Fixed anchor for the rod that keeps a robot's wrist level. Seen from the side, with the carriage's main pin as datum (x forward, y up):
- Rod joint: at (-90, 140), held by an M12 shoulder screw from the inner side. It seats level with the lug's face; the rod's centreline runs 14.5 inboard of that face and rises forward at up to 88 degrees.
- Carriage lug: a flat face that carries the part, from about 36 above the pin to 161 below it. It offers M8 threads at (-20, -50), (20, -50) and (0, -95), and reamed 10 mm dowel holes at (0, -45) and (0, -140).
- The lowest M8 screw also holds a small cable bracket on the outer side.
- Room: a frame bar passes 25 outboard of the lug's face. From 50 above the pin upward, the cover's inner wall passes 20 outboard of it.
- Load: the rod turns the part with up to 490 N m, in both directions. Any slip tilts the load.
- It rides with the carriage, 230 mm back and forth.
- 100 a year.

Slip is the enemy here, since it would tilt every box. Friction under three M8 screws isn't something to rely on with a reversing moment, so two 10 mm dowels take it. They stand 95 mm apart, and the moment alone puts 490 / 0.095 = 5.2 kN on each, 66 MPa in shear. The screws only clamp.

The lug's face and the joint's seat lie in one plane, so a flat plate will do: 12 mm S235, laser-cut, with the dowel holes reamed and the rod's hole tapped M12. That leaves 13 mm to the frame bar and 8 mm to the cover's wall.

The outline is drawn tight round three circles: 20 mm in radius at the rod joint, 20 beside the upper screws and 16 at the lower dowel. It is widest, about 84 mm, where the post leaves its fixings and bends most. There the turning moment gives about 40 MPa with the holes taken off. But the rod pulls 20.5 mm beside the plate's middle, so it bends the plate sideways too. At its steepest it passes 98 mm from the middle of the dowels and pulls with 490 / 0.098 = 5.0 kN. That makes 103 N m sideways, another 76 MPa on the 56 mm that the holes leave, and the pull itself adds 7. In all it is about 123 MPa, against the 235 at which S235 yields. So the post won't yield, and it stays stiff in the plane that keeps the load level. Whether it lasts is still open, because the load reverses. Beside a hole the stress roughly doubles, and S235 bears only about 160 MPa through millions of reversals. If the full 490 N m comes at every pick, the post could crack there, so one post has to pass an endurance test at that load, in both directions, before the rest are made.

The part in build123d (millimetres):

```python
"""Rod post. The origin is the carriage's main pin, x forward, y up; z = 0 is the outer face, and z = 12 lies on the carriage lug."""

import math
from build123d import *

CLEAR = {3: 3.4, 4: 4.5, 5: 5.5, 6: 6.6, 8: 9, 10: 11, 12: 13.5, 16: 17.5, 20: 22}


def polar(length, angle, start=(0, 0)):
    return start[0] + length * math.cos(math.radians(angle)), start[1] + length * math.sin(math.radians(angle))


def grid(xs, ys):
    return [(x, y) for x in xs for y in ys]


REAR_CRANK = (-90, 140)
POST_SCREWS = [(-20, -50), (20, -50), (0, -95)]
POST_DOWELS = grid([0], (-45, -140))
CRANK_T = 12
CRANK_R = 24
LOW = (Align.CENTER, Align.CENTER, Align.MIN)
HIGH = (Align.CENTER, Align.CENTER, Align.MAX)
CUT = Mode.SUBTRACT


def top(z):
    return Plane.XY.offset(z)


def holes(plane, points, d, depth):
    """Holes that go into the piece against the plane's normal; along it if depth is negative."""
    with Locations(plane), Locations(*points):
        Cylinder(d / 2, abs(depth), align=HIGH if depth > 0 else LOW, mode=CUT)


def tangent_angle(a, b):
    """Direction from the centres of circles a and b, (x, y, r), to their common tangent on the right of a to b."""
    return math.degrees(math.atan2(b[1] - a[1], b[0] - a[0]) - math.acos((a[2] - b[2]) / math.dist(a[:2], b[:2])))


def wrapped(*circles, plane=Plane.XY):
    """The outline drawn tight round circles (x, y, r), given anticlockwise."""
    after = circles[1:] + circles[:1]
    angles = [tangent_angle(a, b) for a, b in zip(circles, after)]
    with BuildSketch(plane) as sketch:
        with BuildLine():
            for k, (a, b) in enumerate(zip(circles, after)):
                CenterArc(a[:2], a[2], angles[k - 1], (angles[k] - angles[k - 1]) % 360)
                Line(polar(a[2], angles[k], a), polar(b[2], angles[k], b))
        make_face()
    return sketch.sketch


UP = (0, 0, 1)

with BuildPart() as post:
    extrude(wrapped((*POST_DOWELS[1], 16), (16, -45, 20), (*REAR_CRANK, CRANK_R - 4)), CRANK_T, dir=UP)
    holes(top(CRANK_T), POST_SCREWS, CLEAR[8], CRANK_T)
    holes(top(CRANK_T), POST_DOWELS, 10, CRANK_T)  # H7; the dowels take the rod's moment, 5.2 kN each at 490 N m
    holes(top(CRANK_T), [REAR_CRANK], 12, CRANK_T)

result = post.part
```
